- Ties a heated sealing bar to the two rods that pull it down.
- Datum: midway between the rods, which are 16 mm thick, stand 135 mm to either side and are tapped M8 on top.
- Underneath: a PEEK heat barrier, 200 × 24 × 12 mm, centred on the rods' line 15 mm right of the datum. Below it a steel carrier has M5 threads at −53, +15 and +83 mm. PEEK grows and creeps, yet the joint must stay tight.
- Load: 1,005 N upward, spread over the barrier's length.
- Heat: the beam may run 50 K warmer than the floor that guides the rods, and mustn't jam them.
- Room: 37 mm from its underside to the lid when raised; another beam starts 40 mm behind the rods' line.
- Its rear carries a 220 V terminal block (M3, 42 mm apart) and a lead clip.
- The heater's leads leave the bar's left end and turn back below the beam, which is to be open above that turn.
- 100 a year, in solvent vapour.

Over 270 mm between the rods, 50 K lengthens aluminium by 270 × 0.000023 × 50 = 0.3 mm. So only the right rod sits in a round bore. The left seat is a slot 0.8 mm longer than the rod's diameter, and a shoulder screw with 0.05 mm of play lets the beam slide there.

- **Section:** 36 × 18 mm, milled from 6061 and anodised. The peak moment is about 558 × 131 − 5 × 111² / 2 = 42,000 N·mm. At the middle screw's seat that gives 42,000 / (25 × 18² / 6) = 31 MPa.
- **Barrier screws:** three 11 mm seats take disc springs under the heads, which follow the PEEK as it grows and creeps. Set screws from the front, nipped against the heads' knurls and secured with threadlocker, keep them from turning. They get only 0.1 N·m, which presses with 0.1 / (0.2 × 0.004) = 125 N and rubs with about 25 N a side. At 2 N·m the friction would match the discs' force of some 500 N, and the heads couldn't follow the PEEK.
- **Notch:** 15 mm wide and 18 deep, in the front edge near the left rod. The beam reaches 12 mm further back than the barrier, so 18 mm of metal remains behind the notch instead of 6.
- **Rear face:** tapped for terminal block, clip and earth screw. The beam carries 220 V terminals, and the PEEK, the anodising and the rods' lined bushes part it from earth, so without a wire of its own a loose lead could make it live. The earth screw's M4 thread is 9 mm deep, at mid-height and 60 mm right of the datum, 24 mm from the terminal block's nearest screw. The thread and a spot of 10 mm round it are masked from the anodising, so that screw and ring terminal meet bare metal. The wire is asked of the wiring's designer: 1 mm² green-yellow with an M4 ring, to the chamber's earth, with slack for the beam's 20 mm of travel.

The model, in build123d:

```python
"""Beam."""

from math import radians, tan
from build123d import *

UP = (0, 0, 1)
DOWN = (0, 0, -1)
RIGHT = (1, 0, 0)
BACK = (0, 1, 0)
FRONT = (0, -1, 0)
SIDES = (1, -1)  # right, left
PITCH = {3: 0.5, 4: 0.7, 5: 0.8, 6: 1, 8: 1.25}
CLEARANCE = {3: 3.4, 4: 4.5, 5: 5.5, 6: 6.6, 8: 9}
COUNTERBORE = {3: 6.5, 4: 8, 5: 10, 6: 11, 8: 15}
DRILL_POINT = 140
LEAD_IN = 0.5
EDGE = 0.5
BAR_D = 24
BAR_X = 15
CARRIER_SCREW_X = (-68, 0, 68)
LEAD_CLIP_X = -70
TERMINAL_HOLES = 42
BEAM_EARTH_X = 60  # on the beam's back, clear of the terminal block
BEAM_L, BEAM_D, BEAM_T, CARRIER_GRIP, LOCK_Z = 294, 36, 18, 10, 13.5
DISC_D = 10
DISC_SEAT_D = DISC_D + 1
NOTCH_X, NOTCH_W, NOTCH_D, NOTCH_R = -112, 15, 18, 4.5
ROD_X = 135
ROD_D = 16
ROD_SINK = 8.5
ROD_SEAT = 2.5  # the rods are located in bores of their beams
BEAM_FLOAT = 0.8  # the left press rod slides in its seat as the warm beam grows
BEAM_SCREW = {"thread": 8, "shoulder": 10, "grip": 12, "head": 3, "play": 0.05}  # holds the beam on that rod
SPOT_PLAY = 1
ON_BASE = (Align.CENTER, Align.CENTER, Align.MIN)


def facing(at, way, x=None):
    """A place at a point, with its z along a way."""
    return Plane(at, x_dir=x or (BACK if abs(way[0]) > 0.9 else RIGHT), z_dir=way).location


def block(xs, ys, zs, mode=Mode.ADD):
    with Locations((min(xs), min(ys), min(zs))):
        Box(abs(xs[1] - xs[0]), abs(ys[1] - ys[0]), abs(zs[1] - zs[0]), align=Align.MIN, mode=mode)


def holes(points, way, d, depth):
    with Locations(*[facing(at, way) for at in points]):
        Cylinder(d / 2, depth, align=ON_BASE, mode=Mode.SUBTRACT)


def cones(points, way, d, end_d, depth):
    with Locations(*[facing(at, way) for at in points]):
        Cone(d / 2, end_d / 2, depth, align=ON_BASE, mode=Mode.SUBTRACT)


def drilled(points, way, d, depth, angle=DRILL_POINT):
    """Blind holes that end in the drill's point."""
    holes(points, way, d, depth)
    cones([Vector(at) + Vector(way) * depth for at in points], way, d, 0, d / 2 / tan(radians(angle / 2)))


def tapped(points, way, d, depth):
    """Blind threads, drilled three pitches deeper."""
    holes(points, way, d, depth)
    drilled(points, way, round(d - PITCH[d], 1), depth + 3 * PITCH[d])


def lead_ins(points, way, d):
    cones(points, way, d + 2 * LEAD_IN, d - 2 * LEAD_IN, 2 * LEAD_IN)


def seats(points, way, d, depth):
    """H7 bores with a lead-in."""
    holes(points, way, d, depth)
    lead_ins(points, way, d)


def counterbored(points, way, d, thickness, sink, seat=None):
    holes(points, way, CLEARANCE[d], thickness)
    holes(points, way, seat or COUNTERBORE[d], sink)


def rounded(place, w, h, r):
    with BuildSketch() as sketch:
        if 2 * r < min(w, h):
            RectangleRounded(w, h, r)
        else:
            SlotOverall(max(w, h), min(w, h), rotation=90 * (h > w))
    return place * sketch.sketch


def pad(at, way, w, h, r, length, mode=Mode.ADD):
    """A rounded rectangle or slot, extruded along a way."""
    extrude(rounded(facing(at, way), w, h, r), length, dir=way, mode=mode)


front = -BAR_D / 2
with BuildPart() as part:
    block((-BEAM_L / 2, BEAM_L / 2), (front, front + BEAM_D), (0, BEAM_T))
    pad((NOTCH_X, front, 0), UP, NOTCH_W, 2 * NOTCH_D, NOTCH_R, BEAM_T, Mode.SUBTRACT)  # opens over the heater's leads
    upright = part.edges().filter_by(Axis.Z).group_by(Axis.Y)
    chamfer(upright[0] + upright[-1], 1)
    chamfer(part.edges().group_by(Axis.Z)[0] + part.edges().group_by(Axis.Z)[-1], EDGE)
    counterbored([(ROD_X, 0, BEAM_T)], DOWN, 8, BEAM_T, ROD_SINK)
    seats([(ROD_X, 0, 0)], UP, ROD_D, ROD_SEAT)
    pad((-ROD_X, 0, 0), UP, ROD_D + BEAM_FLOAT, ROD_D, ROD_D / 2, ROD_SEAT, Mode.SUBTRACT)
    holes([(-ROD_X, 0, 0)], UP, BEAM_SCREW["shoulder"] + BEAM_FLOAT, BEAM_T)
    holes([(-ROD_X, 0, ROD_SEAT + BEAM_SCREW["grip"] - BEAM_SCREW["play"])], UP, 2 * BEAM_SCREW["thread"] + SPOT_PLAY, BEAM_T)
    counterbored([(BAR_X + x, 0, BEAM_T) for x in CARRIER_SCREW_X], DOWN, 5, BEAM_T, BEAM_T - CARRIER_GRIP, DISC_SEAT_D)
    holes([(BAR_X + x, front, LOCK_Z) for x in CARRIER_SCREW_X], BACK, 4, BAR_D / 2)  # set screws lock the bar's screws
    tapped([(LEAD_CLIP_X, front + BEAM_D, BEAM_T / 2)], FRONT, 4, 9)  # lead clip
    tapped([(BAR_X + s * TERMINAL_HOLES / 2, front + BEAM_D, BEAM_T / 2) for s in SIDES], FRONT, 3, 7)
    tapped([(BEAM_EARTH_X, front + BEAM_D, BEAM_T / 2)], FRONT, 4, 9)  # earth screw; masked from the anodising

result = part.part
```
